On a switchgear cubicle's hinge side, this 1760 mm upright fills the 129 mm between door opening and side wall, which starts 20 mm behind the face; two doors hang on it 225, 550, 905 and 1604 mm up, and the upper one's wiring is tied 1700 mm up. In mm from the opening and the foot, an earthing drive sits 74 in at 920, with four M8 bolts 38 to either side, 88 below and 38 above, an 8 mm backing plate, and a 10 mm rod that pushes 1.7 kN and passes 6 to 16 further out at 865 to 1010. A 36 x 90 lamp on an 88 x 225 outer hatch sits 60 in at 176, a 12 x 30 switch 57 in at 448, a 22.5 key socket 45 in at 1140 and a covered 50 x 108 opening 81 in at 1300. The hatch has a 22 mm lock 75 above its middle and a 4.8 mm tapping screw 68 below it; another such screw holds an inner screen to the opening's side, 42 behind the face at 110, and the drive's M6 earth screw sits 36 in at 735; 40 uprights are needed a year.

Doors hang on one edge of this upright and a drive pushes on its face, so the edge at the opening gets the deep flange: 60 mm, against 20 mm at the side wall, where the wall itself takes over. It is 2 mm S235, laser-cut with all its openings and then folded.

Near that flange's top, two 5 x 14 mm slots, 20 mm apart, let a cable tie loop through and hold the upper door's wiring.

The lamp is changed from outside, so its opening must pass it. At 64 x 110 mm it leaves 14 mm at each side and 10 mm above and below, and the hatch still laps the sheet by 12 mm at each side.

The rod's slot is 14 mm wide for a 10 mm rod. The drive's bolts go through 9 mm holes into the plate behind, so the thrust is not left to thin sheet around four bolts.

CAD program (CadQuery, mm):

```python
"""Right VT stile.

x runs from the cubicle's middle, so the door opening's edge lies at x = 270; y runs back from the face, z up from the foot.
"""

import cadquery as cq

TAPPING_PILOT = 3.8
EARTH_PILOT = 5
SHEET = 2
TIE_SLOT = (5, 14)
TIE_PITCH = 20
DOOR_D = 20
DOOR_GAP = 4
HATCH_HOLE = 22
CUBICLE_W = 800
CUBICLE_H = 1760
EDGE = CUBICLE_W / 2 - 1
STILE_D = 60
LEVER_T = 10
ROD_X = (6, 16)
DRIVE_BOLTS = [(x, z) for x in (-38, 38) for z in (-88, 38)]
BOND_Z = -185  # earth screw, from the drive's height
ROD_SLOT = (-55, 90)
DRIVE_HOLE = 9
HATCH_LOCK = 75
HATCH_SCREW = -68
LAMP_OPENING = (64, 110)
SCREEN_SCREW_Y = 42
SCREEN_SCREW_Z = 110
DOOR_EDGE = 266
HATCH = (330, 176)
LAMP_SWITCH = (327, 448)
KEY_SOCKET = (315, 1140)
BLANKING_COVER = (351, 1300)
CUT_OUTS = {"Lamp switch": (12, 30), "Blanking cover": (50, 108)}
DEVICE_HOLE = 22.5
TRUNK_Y = 42
TRUNK_TOP = 1700
DRIVE = (344, 920)

inner, outer = DOOR_EDGE + DOOR_GAP, EDGE


def drill(d, *spots):
    """Round holes through the front, at x, z."""
    return cq.Workplane("XZ").pushPoints(spots).circle(d / 2).extrude(-SHEET)


def opening(w, h, spot):
    """A rectangular opening through the front, centred at x, z."""
    return cq.Workplane("XZ").center(*spot).rect(w, h).extrude(-SHEET)


# folded channel, bent to an inside radius of one sheet thickness
upright = (
    cq.Workplane("XY")
    .polyline([
        (inner, 0), (outer, 0), (outer, DOOR_D), (outer - SHEET, DOOR_D),
        (outer - SHEET, SHEET), (inner + SHEET, SHEET), (inner + SHEET, STILE_D), (inner, STILE_D),
    ])
    .close()
    .extrude(CUBICLE_H)
)
upright = upright.edges("|Z").filter(lambda e: SHEET / 2 < e.Center().y < 2 * SHEET).fillet(SHEET)
upright = upright.edges("|Z and <Y").fillet(2 * SHEET)

# screen screw and cable tie slots in the door side
side = cq.Workplane("YZ", origin=(inner, 0, 0))
upright = upright.cut(
    side.pushPoints([(SCREEN_SCREW_Y, SCREEN_SCREW_Z)]).circle(TAPPING_PILOT / 2).extrude(SHEET)
).cut(
    side.pushPoints([(TRUNK_Y - TIE_PITCH / 2, TRUNK_TOP), (TRUNK_Y + TIE_PITCH / 2, TRUNK_TOP)])
    .slot2D(TIE_SLOT[1], TIE_SLOT[0], 90)
    .extrude(SHEET)
)

# fittings
upright = (
    upright.cut(opening(*CUT_OUTS["Lamp switch"], LAMP_SWITCH))
    .cut(drill(DEVICE_HOLE, KEY_SOCKET))
    .cut(opening(*CUT_OUTS["Blanking cover"], BLANKING_COVER))
)

# lamp hatch
x, z = HATCH
upright = (
    upright.cut(opening(*LAMP_OPENING, HATCH).edges("|Y").fillet(6))
    .cut(drill(HATCH_HOLE, (x, z + HATCH_LOCK)))
    .cut(drill(TAPPING_PILOT, (x, z + HATCH_SCREW)))
)

# bus earthing drive
x, z = DRIVE
rod_w = ROD_X[1] - ROD_X[0] + 4
rod_spot = (x + sum(ROD_X) / 2 + 1, z + sum(ROD_SLOT) / 2)
upright = (
    upright.cut(drill(DRIVE_HOLE, *[(x + u, z + v) for u, v in DRIVE_BOLTS]))
    .cut(opening(rod_w, ROD_SLOT[1] - ROD_SLOT[0], rod_spot))
    .cut(opening(LEVER_T, 60, DRIVE))
    .cut(drill(EARTH_PILOT, (x + DRIVE_BOLTS[0][0], z + BOND_Z)))
)

result = upright
```
